Hang a ventilator on an infusion pole. Datum: axis of a 25 mm pole, x and y level, z up, mm.

1. Poles of 19 to 38, entered from the side (from -y). A larger or smaller pole may shift along x.
2. The ventilator's frame is a plate 28 high with its face at x = -44. M5 x 16 screws come through its 6 mm at y = -16 and y = 6, both at z = 0.
3. Up to 2.2 kg hangs 159 from the pole, toward -y.
4. Tightening is by a bought star knob: M8 stud, 45 long with a ball end, and a swivel pad 16 across and 7.5 high. It works along x.
5. Painted poles must not be scratched; 2 mm rubber strips, 26 x 11, are available.
6. A battery case is screwed on from +y, with M4 screws at x = 44 and 62, 5.5 into the metal.
7. 100 a year.

A C-shaped block with a vee on one side and the knob on the other takes every pole size. All its outline is one profile, 28 mm high, so it is milled from 7075-T6 in two set-ups, and its threads are cut in a jig.

The vee is 120 degrees, so poles from 19 to 38 mm all touch within the 11 mm strips. The jaw's face at x = 40 leaves 6 mm between the drawn-back pad and a seated 38 mm pole, and about 2 mm as that pole passes the vee's lip. At 19 mm the knob still stands 1.5 mm off the jaw.

The back wall is 11 mm thick. If a hand puts 500 N on the pad, it bends with 500 x 26.5 mm / 565 mm³ = 23 MPa. The jaw is 12 mm thick, 1.5 diameters of M8 thread.

The hanging weight gives 2.2 x 9.81 x 0.159 = 3.4 N m, or about 155 N across each M5 screw. A 6 mm tail runs on to x = 68 for the battery's outer screw. Grip on painted poles is to be tested.

The model, in CadQuery:

```python
"""Pole clamp."""

import math
import cadquery as cq

POLE_D = 25
POLE_AT = (47, 159)
SPINE_T = 6
CLAMP_H = 28
CLAMP_HEEL = -22
CLAMP_THROAT = 21
CLAMP_BACK = 32
CLAMP_JAW, CLAMP_END, JAW_HALF, VEE_ANGLE, VEE_HALF = 40, 52, 10, 120, 14
CLAMP_TAIL, TAIL_T = 68, 6  # carries the battery
CLAMP_FOOT = SPINE_T / 2 - POLE_AT[0]
CLAMP_SCREWS, CLAMP_THREAD, CLAMP_DRILLED = (-16, 6), 12, 15
LINER_T = 2
LINER_SQUEEZE = 0.3
VEE_APEX = (LINER_SQUEEZE - LINER_T - POLE_D / 2) / math.sin(math.radians(VEE_ANGLE / 2))
STUD_D = 8
CRADLE_SCREWS = (44, 62)  # along the clamp
CRADLE_THREAD = 8
CRADLE_DRILLED = 10


def rounded_plate(corners, height):
    """A plate about the XY plane from corners (x, y, radius)."""
    plate = cq.Workplane("XY").polyline([corner[:2] for corner in corners]).close().extrude(height / 2, both=True)
    for x, y, radius in corners:
        plate = plate.edges(cq.selectors.NearestToPointSelector((x, y, 0))).fillet(radius)
    return plate


def clamp_body():
    lip = VEE_APEX + VEE_HALF / math.tan(math.radians(VEE_ANGLE / 2))
    shoulder, tail = CLAMP_FOOT / 2, CLAMP_BACK - TAIL_T
    return rounded_plate([
        (CLAMP_FOOT, CLAMP_HEEL, 2), (shoulder, CLAMP_HEEL, 6), (lip, -VEE_HALF, 1), (VEE_APEX, 0, 6), (lip, VEE_HALF, 2), (lip, CLAMP_THROAT, 6),
        (CLAMP_JAW, CLAMP_THROAT, 6), (CLAMP_JAW, -JAW_HALF, 4), (CLAMP_END, -JAW_HALF, 4), (CLAMP_END, tail, 6),
        (CLAMP_TAIL, tail, 2), (CLAMP_TAIL, CLAMP_BACK, 1), (shoulder + 4, CLAMP_BACK, 12), (CLAMP_FOOT, VEE_HALF, 2),
    ], CLAMP_H)


clamp = clamp_body()
clamp = clamp.cut(cq.Workplane("YZ", origin=(CLAMP_JAW, 0, 0)).circle(STUD_D / 2).extrude(CLAMP_END - CLAMP_JAW))

for y in CLAMP_SCREWS:  # M5, and its core hole
    foot = cq.Workplane("YZ", origin=(CLAMP_FOOT, y, 0))
    clamp = clamp.cut(foot.circle(5 / 2).extrude(CLAMP_THREAD))
    clamp = clamp.cut(foot.circle(4.2 / 2).extrude(CLAMP_DRILLED))

for x in CRADLE_SCREWS:  # M4, and its core hole
    back = cq.Workplane("XZ", origin=(x, CLAMP_BACK, 0))
    clamp = clamp.cut(back.circle(4 / 2).extrude(CRADLE_THREAD))
    clamp = clamp.cut(back.circle(3.3 / 2).extrude(CRADLE_DRILLED))

result = clamp
```
